When a car-charging connector is parked in its wall holster, this part must keep it there under a 20 N knock and let it go with less than 100 N, every day, outdoors at −25 to +40 °C. The connector's plastic nose, 58.7 mm across, sits in a cup and has a slot in each side, 11 mm wide, that lies 21 to 30 mm from the cup's mouth. Behind the cup, two ribs 52.5 mm apart offer a seat 42.5 mm from the mouth, two more ribs face them across a 1.2 mm gap, side ribs stand about 71.6 mm apart, and notches that narrow to 9.3 mm lead along both sides of the cup to the nose; 20,000 holsters are made a year.

The nose already has a slot on each side, so one strip bent round the back of the cup can catch both and load the nose evenly.

A moulded plastic tongue would creep under a lasting preload. Hard 301 strip keeps its force and doesn't rust outdoors. It is 9 mm wide, to pass the 9.3 mm notches, and 0.8 mm thick. That leaves 0.4 mm in the gap between the ribs, so the back can bow and share the bending with the legs.

Each leg has a tooth that reaches 1.9 mm into its slot. On the parked nose, the tooth's holding face leans 30° to the cup's axis: it draws the parked nose inwards, yet slides off under a straight pull. I estimate 40 N, or 31 to 77 N as friction varies; this is still to be tested. The free tails lean outwards by 26° and end about 62 mm apart, wider than the nose, which spreads them as it enters.

Each leg is formed 4° further in than it stands on the parked nose, with 56° between it and the back instead of 60°. Formed with its teeth just touching the parked nose, the strip would have no preload: the nose would sit loose, and each tooth would be bent by only about 1.4 mm instead of 2.4 mm where the pull peaks, at the end of the straight holding face, just before the rounded crest slips out. The lowest estimate would then fall to 31 × 1.4 / 2.4 = 18 N, under the 20 N knock. When the spring is pushed on from behind the cup, its tails spread the legs by about 1 mm each, so that the teeth pass the cup's floor.

All bends have a 3.2 mm inside radius, four times the thickness, because hard strip cracks in tight bends. Strip of the final width is sheared and formed, then tumbled so that no burr cuts the nose.

The model, in build123d:

```python
"""Holster spring, drawn free, as it is formed. The parked nose spreads its legs."""

from math import radians, tan
from build123d import *

DRAFT = 0.6
LEAN = tan(radians(DRAFT))
SOCKET_DEPTH = 37
SOCKET_WALL = 2.5
CATCH_W = 9
CATCH_T = 0.8
CATCH_R = 3.2
CATCH_SLOPE = 30
CATCH_BITE = 4.8
CATCH_TAIL = 12.5
CATCH_FREE = 4  # degrees of preload: each leg is formed so much further in than it stands on the parked nose
CATCH_Z = SOCKET_DEPTH + SOCKET_WALL + 3
NOSE_L = 40
NOSE_R = 29.7
FLANGE_AT = 2.7
LOCK_AT = 11.5 - NOSE_L
LOCK_L = 9
LOCK_EDGE = Vector(NOSE_R - (FLANGE_AT - LOCK_AT + LOCK_L / 2) * LEAN, SOCKET_DEPTH - NOSE_L - LOCK_AT + LOCK_L / 2)  # where the parked nose hangs on a tooth


def spring_line():
    """The middle of the strip, from one tip to the other."""
    slope = Vector(0, 1).rotate(Axis.Z, -CATCH_SLOPE)
    touch = LOCK_EDGE + Vector(slope.Y, -slope.X) * CATCH_T / 2
    crest, corner = touch - slope * CATCH_BITE, touch + slope * (CATCH_Z + CATCH_T / 2 - touch.Y) / slope.Y
    half = [crest + Vector(slope.X, -slope.Y) * CATCH_TAIL, crest, corner]  # on the parked nose
    half = [corner + (v - corner).rotate(Axis.Z, -CATCH_FREE) for v in half]  # free
    with BuildLine(mode=Mode.PRIVATE) as line:
        FilletPolyline(*[(-v.X, v.Y) for v in half], *half[::-1], radius=CATCH_R + CATCH_T / 2)
    return line.wire()


with BuildPart() as p:
    with BuildSketch(Plane.XZ):
        trace(spring_line().edges(), CATCH_T)
    extrude(amount=CATCH_W / 2, both=True)

result = p.part
```
